Design the fixed member of a three-member ball slide for a kitchen basket. Measure x inward from its back, y rearward from its nose and z from its centre line.

- Two rows of 4 mm balls run in it at x 6.85, z ±18.03. They carry the next member, whose web starts at x 3.
- Two steel pads, 35 mm long, 24 mm high and 3 mm thick, are welded to its back at y 56 and 391 before plating. M4 countersunk screws at y 48, 64, 383 and 399 clamp these pads to the frame. Their 9 mm heads seat in the pads and stand 1 mm into the member.
- At the nose it holds a steel stop pin of 4.5 mm at y 10, and a plastic nose piece with two 2.5 mm pegs at y 6, z ±13.
- At the tail it backs a rubber bumper whose 12 mm cushion starts at y 519.8. In a slam it passes on about 540 N, by estimate centred near x 6.2.

A drawn basket bends the member with 16 N·m. It may be 540 mm long. The kitchen is damp and its back is seen. Yearly need: 240,000.

One constant section, 240,000 times a year, calls for roll forming. The material is 1.2 mm S355 strip, zinc plated. The section is a channel 42.5 mm high whose edges curl into raceways of 2.02 mm radius. They hug the balls, so they hold the next member sideways as well as up. Bending is light: 16 N·m over roughly 650 mm³ is 25 MPa.

The screw heads sit in 9.5 mm holes, 0.2 mm below the web's inner face, so nothing rubs on them. The peg holes are 3 mm, which leaves room for scatter in the pegs' pitch. Two more 3 mm holes near the tail hang the member in the plating bath.

The bumper is backed by a tab of the same strip, 28 mm wide and 10 mm high. It stays straight until the slide is nested, then is bent up, and the member ends at 533 mm. The slam gives it 540 × 5.6 = 3.0 N·m. Its skin yields at 2.4 and the full section at 3.6, so this is the spot to test.

The part in CadQuery (millimetres):

```python
"""Outer member."""

from math import cos, radians, sin, tan
import cadquery as cq

FRAME_YS = (56, 391)
SCREW_YS = (-8, 8)
SLIDE_L = 533
SLIDE_H = 42.5
T, CORNER_R = 1.2, 1  # strip of all three members
RACE_R = 2.02
RACE_ANGLE = 22
LIP = 2.6
OUTER_ROW_X = 6.85
SLOPE = tan(radians(RACE_ANGLE))
OUTER_ROW_Z = SLIDE_H / 2 - T - RACE_R
TAB_R = 1.2
TAIL_TAB_W, TAIL_TAB_H = 28, 10  # on the outer member, inside the bumper
KNUCKLE = T + TAB_R
NOSE_HOLE_D, NOSE_HOLE_Y, TAIL_HOLE_Y = 4.5, 10, 526  # the member hangs by its tail holes in the plating bath
HEAD_HOLE_D = 9.5
PEG_HOLE_D = 3
OUTER_PEG_Z = 13  # kept clear of the rolled corner
OUTER_STOP_L = 12
OUTER_TAIL = SLIDE_L - KNUCKLE
OUTER_HOLES = [(NOSE_HOLE_Y, 0, NOSE_HOLE_D),  # y, z, diameter
               *((y, s * OUTER_PEG_Z, PEG_HOLE_D) for y in (OUTER_STOP_L / 2, TAIL_HOLE_Y) for s in (-1, 1)),
               *((y + dy, 0, HEAD_HOLE_D) for y in FRAME_YS for dy in SCREW_YS)]


def both_halves(half):
    """Corners of a section that is symmetric about z = 0, from those of its upper half."""
    return [(x, -z) for x, z in reversed(half)] + half


def flank(x, radius):
    """The point at x on the flank of a raceway of the given radius above the row of balls."""
    return x, OUTER_ROW_Z + radius / cos(radians(RACE_ANGLE)) - abs(x - OUTER_ROW_X) * SLOPE


# Sharp corners of the two faces of the strip, from the web to the lip
LIP_X = OUTER_ROW_X + LIP
LIP_DX = T / 2 * sin(radians(RACE_ANGLE))
outside = [flank(x, RACE_R + T) for x in (0, OUTER_ROW_X, LIP_X + LIP_DX)]
inside = [flank(x, RACE_R) for x in (T, OUTER_ROW_X, LIP_X - LIP_DX)]

body = (
    cq.Workplane("XZ", origin=(0, OUTER_TAIL, 0))
    .polyline(both_halves(outside) + both_halves(inside)[::-1])
    .close()
    .extrude(OUTER_TAIL)
)

# Bends of the strip
for (x, z), radius in (
    (outside[0], CORNER_R + T),
    (inside[0], CORNER_R),
    (outside[1], RACE_R + T),
    (inside[1], RACE_R),
):
    for side in (-1, 1):
        corner = cq.selectors.NearestToPointSelector((x, OUTER_TAIL / 2, side * z))
        body = body.edges(corner).fillet(radius)

# Tail tab, bent up from the web
tab = (
    cq.Workplane("XY")
    .moveTo(0, OUTER_TAIL - 1)
    .lineTo(0, OUTER_TAIL)
    .tangentArcPoint((KNUCKLE, SLIDE_L), relative=False)
    .lineTo(TAIL_TAB_H, SLIDE_L)
    .lineTo(TAIL_TAB_H, SLIDE_L - T)
    .lineTo(KNUCKLE, SLIDE_L - T)
    .tangentArcPoint((T, OUTER_TAIL), relative=False)
    .lineTo(T, OUTER_TAIL - 1)
    .close()
    .extrude(TAIL_TAB_W / 2, both=True)
)

holes = cq.Workplane("YZ")
for y, z, d in OUTER_HOLES:
    holes = holes.moveTo(y, z).circle(d / 2)
holes = holes.extrude(T)

result = body.union(tab).cut(holes)
```
